- Drive-side frame of a belt conveyor for stacked trays. Origin: drive roller axis; x along the belt, z up.
- Gearmotor: four M6 screws on a 68 mm square round the origin; its 20 mm shaft passes through.
- Idler: M10 axle screw at x 838.2, moved −6 to +14 for tension. Its tension block takes M5 at x 875.2, z 0 and 26.
- Slider bed: M5 screws from outside at x 130, 419.1 and 708.2, z 30.
- Legs: M6 at x 93 and 798, z −20 and 0.
- Sensor: M5 at x 362 and 378, z 2.
- The belt's surface is at z 53. Trays pass with 7 mm of play to this part, which must keep them on the belt.
- Belt pull up to 600 N; trays 18 kg.
- 12 a year; hands reach its edges.

Everything bolts flat against it from one side or the other, so this is a plate: 304, cut by laser, then drilled and tapped. At 6 mm the M6 threads are one diameter deep, and no nuts are needed behind the belt.

The plate is 950 × 120 mm and runs from z −62 to 58. Its upper edge stands 5 mm above the belt and so guides the lowest tray. It reaches 56 mm beyond both roller axes, which leaves room for the tension block's screws, and its corners have a 50 mm radius.

The motor shaft gets a 36 mm hole, 8 mm clear all round. The idler's slot is 11 mm wide and gives the full 20 mm of travel. The bed's screws pass through 5.5 mm holes. The outer edges are broken by 0.3 mm on the mill.

CAD program (build123d, mm):

```python
"""Wing drive side, drawn lying down: X runs along the belt, Y up, and Z outward from the face that looks at the belt."""

import math
from typing import NamedTuple
from build123d import *

RIGHT = (1, 0, 0)
BACK = (0, 1, 0)
UP = (0, 0, 1)
CUT = Mode.SUBTRACT
CLEAR = {2: 2.4, 2.5: 2.9, 3: 3.4, 4: 4.5, 5: 5.5, 6: 6.6, 8: 9, 10: 11, 12: 13.5}
RIVET_HEAD = 1
EDGE_BREAK = 0.3  # on the cut edges of plates and sheets that a hand meets
TRAY_PITCH = 540
STACK_X = 1690
WING_STACKS = (-675, -275)
ROLLER_D = 100
BELT_T = 3
BELT_GAP = 2
SIDE_T = 6
BED_END = 60
BED_SPACER = 15  # between side plate and bed; keeps the bed inside the guide strips under the belt's edges
GEARBOX_BOLTS = 68
TENSION = (-6, 14)
JACK_X = 37
JACK_Z = 13
LEG_BOLTS = 20
BED_BOLT_Z, LEG_BOLT_Z = 30, -10
SENSOR_BOLT_Z = 2
SENSOR_BOLTS = 16


class Conveyor(NamedTuple):
    """legs and sensors are places along the belt, from the drive roller's axis toward the idler; low and high are heights from that axis."""

    length: float
    width: float
    low: float
    high: float
    round_end: float
    legs: tuple
    sensors: tuple
    beam: float
    bed_bolts: int
    z: float

    @property
    def inside(self):
        return self.width / 2 + BELT_GAP

    @property
    def bed(self):
        return self.inside - BED_SPACER - RIVET_HEAD


def centres(belt_length):
    return (belt_length - math.pi * (ROLLER_D + BELT_T)) / 2


TRACK_POCKETS, WING_POCKETS, WING_PITCH = 10, 5, WING_STACKS[1] - WING_STACKS[0]
TRACK_L, WING_L = centres(TRACK_POCKETS * TRAY_PITCH), centres(WING_POCKETS * WING_PITCH)
TRACK_START = 2015 - TRACK_L
WING_START = -47
TRACK_LEGS = (-400, 80, 800, 1440)
WING_LEGS = (-845, -140)
TRACK = Conveyor(TRACK_L, 360, -45, 50, 45, tuple(x - TRACK_START for x in TRACK_LEGS), tuple(x - TRACK_START for x in (-315, 635, 1915)), 12, 7, 850)
WING = Conveyor(WING_L, 520, -62, 58, 56, tuple(WING_START - y for y in WING_LEGS), (370,), 12, 3, 835)
BELT_R = ROLLER_D / 2 + BELT_T
DROP_GUIDE_X = -455
DROP_GUIDE_BOLTS, DROP_GUIDE_BOLT_Z = 16, -14
LIFT_RODS = 240
BUSH, BUSH_BOLTS, BUSH_Z = (16, 28, 70), 42, 800


def seat(origin, way, x=None):
    """A place whose z looks along way."""
    return Plane(Vector(origin), x_dir=x or (BACK if abs(Vector(way).X) > 0.9 else RIGHT), z_dir=way).location


def rods(points, way, d, length, mode=Mode.ADD):
    add([Solid.make_cylinder(d / 2, length, Plane(seat(p, way))) for p in points], mode=mode)


def holes(points, way, d, depth):
    rods(points, way, d, depth, CUT)


def corners(length, width, z=0, place=Location()):
    return [(place * Pos(i * length / 2, j * width / 2, z)).position for i in (-1, 1) for j in (-1, 1)]


def spaced(first, last, count):
    return [first + (last - first) * k / (count - 1) for k in range(count)]


def both(size):
    return -size / 2, size / 2


def sheet_edges(part, t):
    """The edges along the two skins of a flat or folded sheet of thickness t, but for those of its round holes."""
    broad = [face for face in part.faces().filter_by(GeomType.PLANE) if face.area / face.outer_wire().length > t / 2]
    rims = [edge for face in broad for wire in face.wires() if len(wire.edges()) > 1 for edge in wire.edges()]
    bends = [face for face in part.faces().filter_by(GeomType.CYLINDER) if any(edge in rims for edge in face.edges().filter_by(GeomType.LINE))]
    rims += [edge for face in bends for edge in face.edges()]
    return [edge for edge in rims if rims.count(edge) == 1]


def bed_bolts(c):
    return spaced(BED_END + 70, c.length - BED_END - 70, c.bed_bolts)


def leg_bolts(c):
    return [(x, LEG_BOLT_Z + z) for x in c.legs for z in both(LEG_BOLTS)]


def bush_bolts():
    return [(STACK_X - TRACK_START + x + dx, BUSH_Z + BUSH[2] / 2 - TRACK.z) for x in both(LIFT_RODS) for dx in both(BUSH_BOLTS)]


JACK_BOLTS = [(JACK_X, 0), (JACK_X, 2 * JACK_Z)]
DROP_GUIDE_HOLES = [(x, 0, DROP_GUIDE_BOLT_Z) for x in both(DROP_GUIDE_BOLTS)]
c = WING
driven = True

tapped = leg_bolts(c) + (bush_bolts() if c is TRACK else [])
with BuildPart() as plate:
    with BuildSketch():
        with Locations((c.length / 2, (c.low + c.high) / 2)):
            RectangleRounded(c.length + 2 * c.round_end, c.high - c.low, 14 if c is not WING else 50)
    extrude(amount=SIDE_T)
    chamfer(sheet_edges(plate.part, SIDE_T), EDGE_BREAK)
    with BuildSketch():
        with Locations((c.length + sum(TENSION) / 2, 0)):
            SlotCenterToCenter(TENSION[1] - TENSION[0], CLEAR[10])
        Circle((36 if driven else CLEAR[10]) / 2)
    extrude(amount=SIDE_T, mode=CUT)
    holes([(x, BED_BOLT_Z, 0) for x in bed_bolts(c)], UP, CLEAR[5], SIDE_T)
    holes([(*p, 0) for p in tapped] + (corners(GEARBOX_BOLTS, GEARBOX_BOLTS) if driven else []), UP, 6, SIDE_T)
    holes([(c.length + x, z, 0) for x, z in JACK_BOLTS], UP, 5, SIDE_T)
    if c is TRACK:
        holes([(DROP_GUIDE_X - TRACK_START + x, BELT_R + z, 0) for x, _, z in DROP_GUIDE_HOLES], UP, 5, SIDE_T)
    if driven:
        holes([(x + dx, SENSOR_BOLT_Z, 0) for x in c.sensors for dx in both(SENSOR_BOLTS)], UP, 5, SIDE_T)

result = plate.part
```
